On an oil pump trolley, the hose is coiled and hung on the post when not in use. This part carries the coil.

- It starts from the outside of a vertical steel sleeve, 32 mm in diameter and 40 mm high, at a point 6 mm below the sleeve's top.
- The hose is 21 mm outside and makes three turns. Two should lie side by side, with the third on top.
- Hose and gun weigh about 4 kg. Allow 80 N for jolts as the trolley rolls.
- The coil must not slip off on a rough floor, and must lift off with one hand.
- Workshop use: oil, damp, knocks.
- 3,000 a year.

Two turns of 21 mm hose need 42 mm. The hook runs 49 mm out from the sleeve to the centre of its upturned end, which leaves 46 mm clear.

It is a 6 mm S355 rod with one bend, welded to the sleeve and zinc plated with it. A rod bender makes it without a special tool. With 80 N right against the upturn, the root sees 80 × 46 / 21.2 mm³ = 174 MPa, about half the yield stress.

The end rises 22 mm from the rod's centre line, so it stands 19 mm above the surface that the hose lies on. That is above the middle of the lower turns, which keeps them in, yet low enough to lift the coil over. The bend has a 9 mm centre-line radius, one and a half times the rod. Its 6 mm inside radius is tighter than the hose's own 10.5 mm, so the hose can lie close to the upturn.

The rim of the upturned end is rounded to a 2 mm radius before the hook is welded and plated. Left square from the cut, it would be sharp and could cut the hand or the hose as the coil is lifted off.

The model, in CadQuery:

```python
"""Hook. z = 0 at the outside of the sleeve and +z runs out from it; -x is up."""

import cadquery as cq

HOOK_D = 6
HOOK_REACH = 65
HOOK_RISE = 22
HOOK_R = 9
HOOK_END_R = 2  # rounds the rim that the hand and the hose pass
HOOK_SLEEVE_D = 32
HOOK_L = HOOK_REACH - HOOK_SLEEVE_D / 2

path = (
    cq.Workplane("XZ")
    .moveTo(0, 0)
    .lineTo(0, HOOK_L - HOOK_R)
    .tangentArcPoint((-HOOK_R, HOOK_L), relative=False)
    .lineTo(-HOOK_RISE, HOOK_L)
)

result = cq.Workplane("XY").circle(HOOK_D / 2).sweep(path).faces("<X").edges().fillet(HOOK_END_R)
```
